The front and rear legs of a chest lean apart towards the floor, and the load on them tries to spread them further. A tie near the floor has to stop that.

- It runs level, front to back, 57 mm above the floor.
- The legs' facing surfaces are 347.3 mm apart there. Both legs are oak, 26.9 mm deep along the tie's line and 30 mm across it.
- It may enter the legs but must not show on their outer sides.
- Pull: up to 190 N.
- It is in view, gets damp from floor cleaning, and is fitted while the frame is glued up.
- Two per chest, 1,200 a year.

A plain round bar of mild steel is enough, trapped and glued in a blind hole in each leg. It needs no thread or fitting, because the legs close over its ends during gluing.

It is 10 mm in diameter and 375 long, so it enters each leg by 13.8 mm. About 13 mm of the leg is left beyond its end, part of it for the hole's spare depth, and 10 mm on either side.

The pull gives 190 / 78.5 = 2.4 MPa in the steel. On the glued surface it is 190 / (π × 10 × 13.8) = 0.4 MPa, so strength is not what limits the size.

The bar is sawn to length, deburred and powder coated against damp. The legs' holes need a little extra diameter for the coat and the glue.

CAD program (OpenSCAD, mm):

```openscad
// Stretcher rod, drawn upright with its middle at the origin; in the chest it lies level, front to back.

$fn = 96;

DEPTH = 440;
FRAME_TOP = 290;
FRAME_RAIL_H = 36;
LEG_TOP_W = 38;
LEG_FOOT_W = 24;
FRONT = -1;
REAR = 1;
RAKE = [[FRONT, 1], [REAR, 6.5]];  // of each leg's outer edge
FOOT_SPAN = 384;
PAD_H = 5;
ROD_D = 10;
ROD_Z = 57;
ROD_IN = 14;
CROOK_Z = FRAME_TOP - FRAME_RAIL_H;

function foot_y(end) = (DEPTH + end * FOOT_SPAN) / 2;

function leg_outer(end, z) =
    foot_y(end) + end * (LEG_FOOT_W / 2 - (z - PAD_H) * tan(lookup(end, RAKE)));

function leg_inner(end, z) =
    leg_outer(end, z)
    - end * (LEG_FOOT_W + (LEG_TOP_W - LEG_FOOT_W) * (z - PAD_H) / (CROOK_Z - PAD_H));

ROD_L = round(leg_inner(REAR, ROD_Z) - leg_inner(FRONT, ROD_Z)) + 2 * ROD_IN;

cylinder(h = ROD_L, d = ROD_D, center = true);
```
